This compound gear is the middle step of a servo's reduction. It turns on a fixed 2 mm pin that rises from a plastic turret. Heights are from the underside of its large wheel.

- Turret: 8.4 mm across, coaxial with the pin, up to height 3.05; a pad 4.4 mm across rises from it to height 3.35, and the gear rests on that.
- Driver: 12 teeth, module 0.3, 20°, shift +0.5, 9 mm away, meshing from height 0 to 1.25.
- Driven wheel: 35 teeth, module 0.4, shift −0.4, 9 mm away, from height 7.1 to 9.4.
- On that same neighbouring axis, a pinion 6.4 mm across fills heights 1.7 to 7.1.
- The pin's upper bush starts at height 9.7.
- Reductions: 4:1 in, 3.5:1 out.
- Worst torque 0.33 N·m; about 2,000 rpm.
- Greased; 30,000 a year.

The turret stands where a plain hub would be, so the wheel is joined to its pinion by a bell that covers the turret. The bell's bore is 9 mm, which clears the turret by 0.3 mm a side. Its outside is 10.8 mm and passes the neighbouring pinion with 9 − 5.4 − 3.2 = 0.4 mm.

A wheel, a bell and a smaller pinion in one hard piece suit metal injection moulding in 16MnCr5. Pressing separate hard pieces together would give an unreliable fit. The 2 mm bore is too small to grind, so it is reamed to 2.02 mm before case-hardening.

- The wheel has 48 teeth of module 0.3 and a 1.3 mm face.
- The pinion has 10 teeth of module 0.4. It carries 0.33/0.002 = 165 N, so its roots are filleted at 0.15 mm.
- The bell is 3.4 mm deep, which leaves 0.05 mm over the turret's pad. The total length of 9.55 mm leaves 0.15 mm under the upper bush.

CAD program (CadQuery, mm):

```python
"""Second gear. Wheel, bell and pinion in one piece; the bell covers the deck's turret."""

import math
import cadquery as cq

CASE_H = 40.5
FLOOR = 0.8
DRAFT = 0.5
LEAD_IN = 0.3
FACE = CASE_H / 2
polar = lambda r, degrees: (r * math.cos(math.radians(degrees)), r * math.sin(math.radians(degrees)))


class Gear:
    def __init__(self, module, teeth, shift, pressure=20, backlash=0.02, addendum=1, dedendum=1.25, fillet=0):
        self.module, self.teeth, self.shift = module, teeth, shift
        self.pressure, self.backlash = pressure, backlash
        self.addendum, self.dedendum, self.fillet = addendum, dedendum, fillet


SHIFT = 0.4
RIM_SHIFT = 0.5
ROOT_FILLET = 0.38  # in modules, on the wheel's and the pinion's teeth
WHEEL_2 = Gear(0.3, 48, -RIM_SHIFT, fillet=ROOT_FILLET)
PINION_2 = Gear(0.4, 10, SHIFT, fillet=ROOT_FILLET)
tip_r = lambda g: g.module * (g.teeth / 2 + g.addendum + g.shift)
root_r = lambda g: g.module * (g.teeth / 2 - g.dedendum + g.shift)
GEAR_BORE = 2.02  # too small to grind, so it is reamed before hardening, which moves it by microns
BUSH_L = 2
END_BUSH_L = 1.5
FACE_1 = 1.2
FACE_2 = 1.3
BELL_D, BELL_BORE, BELL_TOP = 10.8, 9, 1.5
END_PLAY = 0.1
THRUST_PLAY, GEAR_GAP = 0.05, 0.4  # under each gear, and between gears that overlap: each pin's gears have 0.2 of end play, and meet a thrust face first
DECK_Z = 3.8
DECK_T = 2.5
TURRET_H = 5.3
DECK_TOP = DECK_Z + DECK_T
BUSH_Z = DECK_Z + FLOOR
GEAR_1_Z = BUSH_Z + BUSH_L + THRUST_PLAY
GEAR_2_Z = GEAR_1_Z + FACE_1 + GEAR_GAP
TURRET_TOP = DECK_TOP + TURRET_H
END_BUSH_Z = FACE - FLOOR - END_BUSH_L
BELL_DEEP = TURRET_TOP + THRUST_PLAY - GEAR_2_Z
GEAR_2_L = END_BUSH_Z - END_PLAY - THRUST_PLAY - GEAR_2_Z


def lead_in(z, d, size=LEAD_IN):
    """The cone that chamfers the mouth of a bore, which runs from z upward."""
    points = [(0, z), (d / 2 + size, z), (d / 2, z + size), (0, z + size)]
    return cq.Workplane("XZ").polyline(points).close().revolve(360, (0, 0), (0, 1))


def teeth(g, z=0):
    """The outline of involute teeth at height z, with a tooth on +x."""
    pressure = math.radians(g.pressure)
    pitch_r = g.module * g.teeth / 2
    base, tip, root = pitch_r * math.cos(pressure), tip_r(g), root_r(g)
    thickness = g.module * (math.pi / 2 + 2 * g.shift * math.tan(pressure)) - g.backlash
    involute = lambda a: math.tan(a) - a
    half = lambda r: math.degrees(thickness / 2 / pitch_r + involute(pressure) - involute(math.acos(min(base / r, 1))))
    rho = g.fillet * g.module
    toe = math.sqrt((root + rho) ** 2 - rho**2)  # where the fillet meets the flank
    foot = max(base, toe)
    heel = half(foot) + math.degrees(math.asin(rho / (root + rho)))  # and where it meets the root circle
    middle, step = (foot + tip) / 2, 360 / g.teeth

    # the middle of the fillet's arc, as a radius and an angle
    (cx, cy), (dx, dy) = polar(root + rho, heel), polar(rho, (heel + half(foot)) / 2 - 135)
    bend, bend_angle = math.hypot(cx + dx, cy + dy), math.degrees(math.atan2(cy + dy, cx + dx))

    outline = cq.Workplane("XY", origin=(0, 0, z)).moveTo(*polar(root, -heel))
    for a in (k * step for k in range(g.teeth)):
        if rho:
            outline = outline.threePointArc(polar(bend, a - bend_angle), polar(toe, a - half(foot)))
        if foot > toe:
            outline = outline.lineTo(*polar(foot, a - half(foot)))
        outline = (
            outline.threePointArc(polar(middle, a - half(middle)), polar(tip, a - half(tip)))
            .threePointArc(polar(tip, a), polar(tip, a + half(tip)))
            .threePointArc(polar(middle, a + half(middle)), polar(foot, a + half(foot)))
        )
        if foot > toe:
            outline = outline.lineTo(*polar(toe, a + half(foot)))
        if rho:
            outline = outline.threePointArc(polar(bend, a + bend_angle), polar(root, a + heel))
        outline = outline.threePointArc(polar(root, a + step / 2), polar(root, a + step - heel))
    return outline.close()


wheel = teeth(WHEEL_2).extrude(FACE_2)
bell = (
    cq.Workplane("XY", origin=(0, 0, FACE_2))
    .circle(BELL_D / 2)
    .extrude(BELL_DEEP + BELL_TOP - FACE_2, taper=DRAFT)
    .faces(">Z")
    .edges()
    .fillet(FLOOR)
)
pinion = teeth(PINION_2, BELL_DEEP + BELL_TOP).extrude(GEAR_2_L - BELL_DEEP - BELL_TOP)

result = (
    wheel.union(bell)
    .union(pinion)
    .cut(cq.Workplane("XY").circle(BELL_BORE / 2).extrude(BELL_DEEP, taper=DRAFT))
    .cut(cq.Workplane("XY").circle(GEAR_BORE / 2).extrude(GEAR_2_L))
    .cut(lead_in(BELL_DEEP, GEAR_BORE))
)
```
